The reel of empty carrier tape turns on this spindle, which also takes its brake. We need 200 a year, one per machine.

Measure from the front bearing's front face. Two 6001 bearings, 12 mm bore, lie 0 to 8 and 14 to 22 mm behind it. The spindle is pushed in from the front and bonded.

In front, a flange with a 12.7 mm bore lies from 3 to 17.5 mm, with an M4 set screw at 7.5 mm. The reel rests against it. Reels have a 13 mm bore, are 12.4 to 76.4 mm wide and weigh up to 1.5 kg. A sliding clamp holds the reel's front: 10 mm bore, 26 mm long, and a nose 12.7 mm in diameter that enters the reel by 4 mm.

Behind the bearings, a brake disc with a 12 mm bore is driven by a 3 mm cross pin at 29 mm. Its spring lies from 32 to 44 mm, and an M8 nut sets it.

Every reel has to be centred at both ends, whatever its width. So the 12.7 mm arbor reaches only 8 mm into the reel, and the clamp's nose fills 4 mm from the front. Together that is 12 mm, which still fits the narrowest reel of 12.4 mm. From there the spindle is 9.9 mm in diameter, and the clamp slides along it.

Half of a 1.5 kg reel, 7.4 N, hangs on the clamp, 68 mm ahead of that step on the widest reel. That is 0.5 N m on a section modulus of 95 mm³, or 5 MPa.

A 16 mm collar, 3 mm wide, parts flange and bearing. Behind it nothing is thicker than the bearings' bore, so the spindle goes in from the front: 11.98 mm in the bearings, with 0.02 mm for the bonding compound, 11.9 mm under the brake disc, then M8. The cross pin is pressed into a reamed hole. A flat 0.5 mm deep takes the flange's set screw.

It is turned from 303 stainless, 231 mm long, with centres in both ends to support so slender a bar.

The model, in OpenSCAD:

```openscad
// Supply spindle. Z points to the rear, and the front bearing's front face lies at z = 33.

$fn = 96;
eps = 0.01;

SLIP = 0.02;
PRESS = 0.02;
CENTRE_D = 3;
HOLE_Y = 11.5;
TAPE_EDGE = HOLE_Y + 1.75;  // the perforated edge stays here at every width
TRACK_PLAY = 0.2;  // each side
REEL_WALL = 2;
REEL_REAR = TAPE_EDGE + TRACK_PLAY + REEL_WALL;
ARBOR_D = 12.7;
ARBOR_SHOULDER = 30;
SUPPLY_END = -137;
HUB_BEARINGS = [33, 47];
HOUSING_END = 55;
FLANGE_SCREW_Y = 25.5;
BRAKE_THREAD = [68, 94];
ARBOR_L = 8;

// A stepped round along Z from start; each step is [diameter, where it ends].
// Both ends are chamfered by edge; the shoulders by broken.
module turned(start, steps, edge = 0.3, broken = 0) {
    last = len(steps) - 1;
    function chamfer(k, n) =
        n < 0 || n > last ? edge
        : steps[k][0] - steps[n][0] > 3 * broken ? broken : 0;
    corners = [
        for (k = [0 : last])
            let (
                r = steps[k][0] / 2,
                z = k == 0 ? start : steps[k - 1][1],
                end = steps[k][1],
                near = chamfer(k, k - 1),
                far = chamfer(k, k + 1)
            )
            each concat(
                near > 0 ? [[r - near, z]] : [],
                [[r, z + near], [r, end - far]],
                far > 0 ? [[r - far, end]] : []
            )
    ];
    rotate_extrude()
        polygon(concat(corners, [[0, steps[last][1]], [0, start]]));
}

// A 60 degree centre hole, going down from the origin.
module centre_hole() {
    depth = CENTRE_D / 2 / tan(30);
    translate([0, 0, -depth])
        cylinder(h = depth + eps, r1 = 0, r2 = (depth + eps) * tan(30));
}

// A flat 0.5 deep toward +x, for a set screw.
module flat(d, z0, z1) {
    translate([d / 2 - 0.5, -d, z0])
        cube([d / 2 + 0.5, 2 * d, z1 - z0]);
}

neck = BRAKE_THREAD[0];
end = BRAKE_THREAD[1];

difference() {
    turned(SUPPLY_END, [
        [9.9, REEL_REAR - ARBOR_L],
        [ARBOR_D, ARBOR_SHOULDER],  // reel arbor, EIA-481
        [16, HUB_BEARINGS[0]],
        [12 - SLIP, HOUSING_END],
        [11.9, neck],
        [6.2, neck + 2.5],
        [8, end]
    ], edge = 1, broken = 0.3);

    flat(ARBOR_D, FLANGE_SCREW_Y - 3.5, FLANGE_SCREW_Y + 3.5);

    translate([0, 0, HOUSING_END + 7])
        rotate([0, 90, 0])
            cylinder(h = 12, d = 3 - PRESS, center = true);

    translate([0, 0, SUPPLY_END]) rotate([180, 0, 0]) centre_hole();
    translate([0, 0, end]) centre_hole();
}
```
